On the left flank of a pipe crawler, a headlamp needs a housing that also gives a hand hold for lifting the 17 kg machine from both sides, say 170 N with a jerk. From the middle of the hull's top bow edge (x left, y aft, z up), the flat flank lies at x 93 with M4 threads at y 112, z -19 and -40, and at y 294, z -19, and a 6 mm hole for the lamp's lead at y 83, z -30.5; the lamp looks forward from x 124, y 56, z -30.5, with a flush bezel 50 across and 5 thick on three M3 screws on 42, a glass 35 x 3 on an O-ring, and a 27 mm board 18 behind the face that gives off up to 6 W. Below, a screw of 87 mm radius turns about x 157, z -152; everything works under water, and 100 are needed a year.

The lamp's 6 W must reach the water, and a hand must be able to pull on the piece, so it is milled from 6061. The board is bonded to the metal with thermal adhesive.

The front end is a solid-looking pod with stepped seats for bezel, glass, O-ring and board. Pockets from the hull's side lighten it but leave a thick duct round the lead. An O-ring groove, 13.2 mm across, seals that duct against the flank. A 5 mm hole drains the pod.

Behind it runs a 3.5 mm roof on a 3 mm web, with 6 mm blends that a ball mill can cut. Fingers go under the roof. The scallop in its edge is deepest near the machine's middle, at y 195, where it stops at x 126 and leaves them 30 mm beyond the web. Cut in to x 109, it would leave too little: 13 mm there, and less than 20 mm from y 156 to 256. At the roof's widest, 58 mm from the flank, 170 N gives 9.9 N m. The wing then pivots on its top edge, so even the rear screw alone, 18 mm below it, would see 550 N, little for an M4.

The underside ends at z -59, at least 12 mm from the blades. An arch is cut from the web, and the rear fin is pocketed from below.

The model, in FreeCAD:

```python
"""Left wing."""

import FreeCAD as App
import Part
from FreeCAD import Vector
from math import atan2, cos, radians, sin

HULL_HALF = 93
KEEL_Z = -104
WING_FRONT, WING_REAR, WING_X, POD_REAR = 56, 366, 151, 94
WING_SECTION = [(HULL_HALF, -1), (124, -1), (WING_X, -11), (WING_X, -50), (122, -59), (HULL_HALF, -59)]
WING_WEB, WING_ROOF, WING_BLEND, FIN_ROOT_Y, FIN_TIP_Y = 3, 3.5, 6, 325, 348
SCALLOP_Y, SCALLOP_X, SCALLOP_DEEPEST = 106, 126, 195  # leaves fingers 30 beyond the web
ARCH_Y, ARCH_HALF, ARCH_Z = 210, 107, -20
RIBS = (112, 294)
WING_SCREWS = [(RIBS[0], -19), (RIBS[0], -40), (RIBS[1], -19)]
LAMP_X, LAMP_Z = 124, -30.5
LAMP_WIRE_Y, LAMP_WIRE_D = 83, 6
LAMP_D = 50
LAMP_BEZEL_T = 5
LAMP_PCD = 42
LAMP_GLASS_D = 35
LAMP_BOARD_D = 27
LAMP_BOARD_Z = -18
GLASS_T = 3
BOARD_T = 1.6
SEAT_PLAY = 0.2
SMALL_GLAND = 1.5
SMALL_GROOVE = 2.7
CUSHION_GAP = 0.4
GLASS_FLOAT = 0.3
GLASS_GLAND = 1.6
PITCH = {2: 0.4, 2.5: 0.45, 3: 0.5, 4: 0.7, 5: 0.8, 6: 1}
CLEARANCE = {2.5: 2.9, 3: 3.4, 4: 4.5, 5: 5.5}

X, Y, Z = Vector(1, 0, 0), Vector(0, 1, 0), Vector(0, 0, 1)


def polar(radius, angle):
    return radius * cos(radians(angle)), radius * sin(radians(angle))


def bolt_circle(pcd, count, start=0):
    return [polar(pcd / 2, start + 360 * k / count) for k in range(count)]


def prism(points, along):
    return Part.Face(Part.makePolygon(points + points[:1])).extrude(along)


def edges_along(shape, axis):
    """The straight edges of a prism that run along its axis."""
    found = []
    for e in shape.Edges:
        run = e.Vertexes[-1].Point - e.Vertexes[0].Point
        if run.Length > 0 and abs(run.dot(axis)) > 0.999 * run.Length:
            found.append(e)
    return found


LAMP = Vector(LAMP_X, WING_FRONT, LAMP_Z)
LAMP_SCREWS = bolt_circle(LAMP_PCD, 3, 90)


def drilled(at, into, d, depth, sink=0, thread=0, thread_depth=0):
    """A drilled hole with its conical tip."""
    bore = Part.makeCylinder(d / 2, depth, at, into)
    more = [Part.makeCone(d / 2, 0, 0.3 * d, at + into * depth, into)]
    if sink:
        more.append(Part.makeCone(sink / 2, d / 2, (sink - d) / 2, at, into))
    if thread:
        more.append(Part.makeCylinder(thread / 2, thread_depth, at, into))
    return bore.multiFuse(more)


def clearance(at, into, size, depth, sunk=False):
    """Sunk holes take an ISO 10642 head."""
    return drilled(at, into, CLEARANCE[size], depth, 2.24 * size * sunk)


def tapped(at, into, size, length):
    """Threaded two pitches past that length, and drilled two more."""
    pitch = PITCH[size]
    return drilled(at, into, size - pitch, length + 4 * pitch, 0, size, length + 2 * pitch)


def recess(at, into, size, depth, core=0):
    """A round seat; a core is left standing."""
    seat = Part.makeCylinder(size / 2, depth, at, into)
    if core:
        seat = seat.cut(Part.makeCylinder(core / 2, depth, at, into))
    return seat


def glass_seats(bezel_d, bezel_t, glass_d):
    """Seats for a flush bezel and its glass, which floats between a cushion and an O-ring, each as (size, depth, core)."""
    bore, floor = glass_d + SEAT_PLAY, bezel_t + CUSHION_GAP + GLASS_T + GLASS_FLOAT
    return {"bezel seat": (bezel_d + SEAT_PLAY, bezel_t), "glass seat": (bore, floor),
            "seal groove": (bore, floor + GLASS_GLAND - GLASS_FLOAT, bore - 2 * SMALL_GROOVE)}


LAMP_SEATS = {**glass_seats(LAMP_D, LAMP_BEZEL_T, LAMP_GLASS_D), "board seat": (LAMP_BOARD_D + 0.4, BOARD_T - LAMP_BOARD_Z)}


def wing_lamp_holes():
    screws = [tapped(LAMP + Vector(x, LAMP_BEZEL_T, z), Y, 3, 5.5) for x, z in LAMP_SCREWS]
    return screws + [drilled(LAMP + Y * (BOARD_T - LAMP_BOARD_Z), Y, 10, 12)]


def wing_side_holes():
    screws = [clearance(Vector(HULL_HALF + WING_WEB, y, z), -X, 4, WING_WEB, sunk=True) for y, z in WING_SCREWS]
    return screws + [drilled(Vector(HULL_HALF, LAMP_WIRE_Y, LAMP_Z), X, LAMP_WIRE_D, LAMP_X - HULL_HALF - 1)]


def fin_face(x):
    """The y of the rear fin's slanted front face."""
    root = HULL_HALF + WING_WEB
    return FIN_ROOT_Y + (FIN_TIP_Y - FIN_ROOT_Y) * (x - root) / (WING_X - root)


def wing_ceiling(x):
    """The height of the underside of the wing's roof."""
    (crease, top), (edge, eave) = WING_SECTION[1:3]
    return top - WING_ROOF + min(0, (eave - top) * (x - crease) / (edge - crease))


def wing_grip():
    """The hollow under the wing's roof, where a hand lifts the vehicle."""
    root, crease, out, below = HULL_HALF + WING_WEB, WING_SECTION[1][0], WING_X + 15, KEEL_Z
    section = [Vector(x, 0, wing_ceiling(x)) for x in (out, crease, root)] + [Vector(root, 0, below), Vector(out, 0, below)]
    plan = [Vector(root, POD_REAR, 0), Vector(out, POD_REAR, 0), Vector(out, fin_face(out), 0), Vector(root, fin_face(root), 0)]
    grip = prism(section, Y * WING_REAR).common(prism(plan, Z * below)).removeSplitter()
    return grip.makeFillet(WING_BLEND, [e for e in grip.Edges if e.CenterOfMass.x < out - 1 and e.CenterOfMass.z > below + 1])


WING_FOOT, WING_TOP = WING_SECTION[-1][1], WING_SECTION[0][1]
FIN_POCKET_Z, LEAD_SEAL = -14, (13.2, SMALL_GLAND, 13.2 - 2 * SMALL_GROOVE)


def scallop_arc(y):
    """The middle and the end of an arc that leaves the deepest point along y and ends beyond the wing's edge."""
    dx, dy = WING_X + 1 - SCALLOP_X, y - SCALLOP_DEEPEST
    radius = (dx ** 2 + dy ** 2) / (2 * dx)
    half = atan2(dy, radius - dx) / 2
    middle = Vector(SCALLOP_X + radius * (1 - cos(half)), SCALLOP_DEEPEST + radius * sin(half), WING_FOOT)
    return middle, Vector(WING_X + 1, y, WING_FOOT)


def wing_scallop():
    deepest = Vector(SCALLOP_X, SCALLOP_DEEPEST, WING_FOOT)
    front_middle, front_end = scallop_arc(SCALLOP_Y)
    rear_middle, rear_end = scallop_arc(FIN_TIP_Y - WING_BLEND)
    front = Part.Arc(deepest, front_middle, front_end).toShape()
    rear = Part.Arc(rear_end, rear_middle, deepest).toShape()
    outline = Part.Wire([front, Part.makeLine(front_end, rear_end), rear])
    return Part.Face(outline).extrude(Z * -WING_FOOT)


def wing_arch():
    x = HULL_HALF + WING_WEB + WING_BLEND
    start, end = Vector(x, ARCH_Y - ARCH_HALF, WING_FOOT), Vector(x, ARCH_Y + ARCH_HALF, WING_FOOT)
    span = Part.Arc(start, Vector(x, ARCH_Y, ARCH_Z), end).toShape()
    return Part.Face(Part.Wire([span, Part.makeLine(end, start)])).extrude(X * -(WING_WEB + WING_BLEND))


def fin_pocket():
    """Lightens the fin from below"""
    inner, outer, rear = HULL_HALF + WING_WEB, WING_X - WING_WEB, WING_REAR - WING_WEB
    corners = [(x, fin_face(x) + WING_ROOF) for x in (inner, outer)] + [(outer, rear), (inner, rear)]
    pocket = prism([Vector(x, y, WING_FOOT) for x, y in corners], Z * (FIN_POCKET_Z - WING_FOOT))
    return pocket.makeFillet(6.5, edges_along(pocket, Z))


POD_WALL, POD_DUCT_R, POD_ROOM_Y, POD_ROOM_X, POD_CELL_Y, POD_CELL_X = 2.5, 8.5, 63.5, 102.5, 78, 127


def pod_pockets():
    """They lighten the lamp's pod from the hull's side, round the duct for its lead"""
    rear, top, bottom = POD_REAR - POD_WALL, WING_TOP - WING_ROOF, WING_FOOT + WING_ROOF
    duct_low, duct_high = LAMP_Z - POD_DUCT_R, LAMP_Z + POD_DUCT_R
    corners = [(LAMP_WIRE_Y, duct_low), (rear, duct_low), (rear, bottom), (POD_ROOM_Y, bottom),
               (POD_ROOM_Y, top), (rear, top), (rear, duct_high), (LAMP_WIRE_Y, duct_high)]
    points = [Vector(HULL_HALF, y, z) for y, z in corners]
    duct = Part.Arc(points[-1], Vector(HULL_HALF, LAMP_WIRE_Y - POD_DUCT_R, LAMP_Z), points[0]).toShape()
    outline = Part.Wire(Part.makePolygon(points).Edges + [duct])
    room = Part.Face(outline).extrude(X * (POD_ROOM_X - HULL_HALF))
    room = room.makeFillet(5.5, [e for e in edges_along(room, X) if not POD_ROOM_Y + 1 < e.CenterOfMass.y < rear - 1])
    pockets = [room]
    for low, high in ((bottom, duct_low), (duct_high, top)):
        cell = Part.makeBox(POD_CELL_X - POD_ROOM_X, rear - POD_CELL_Y, high - low, Vector(POD_ROOM_X, POD_CELL_Y, low))
        pockets.append(cell.makeFillet(5.5, edges_along(cell, X)))
    return pockets


def pod_drain():
    return drilled(Vector(POD_ROOM_X + 4, (POD_CELL_Y + POD_REAR - POD_WALL) / 2, WING_FOOT), Z, 5, WING_ROOF + 1)


def make_left_wing():
    wing = prism([Vector(x, WING_FRONT, z) for x, z in WING_SECTION], Y * (WING_REAR - WING_FRONT))
    wing = wing.cut(wing_grip())  # its corners are blended for a ball mill
    wing = wing.cut(wing_scallop())
    wing = wing.cut(wing_arch())
    wing = wing.cut(fin_pocket())
    for pocket in pod_pockets():
        wing = wing.cut(pocket)
    for seat in LAMP_SEATS.values():
        wing = wing.cut(recess(LAMP, Y, *seat))
    wing = wing.cut(recess(Vector(HULL_HALF, LAMP_WIRE_Y, LAMP_Z), X, *LEAD_SEAL))
    for hole in wing_lamp_holes() + [pod_drain()] + wing_side_holes():
        wing = wing.cut(hole)
    return wing.removeSplitter()


result = make_left_wing()
Part.show(result)
```
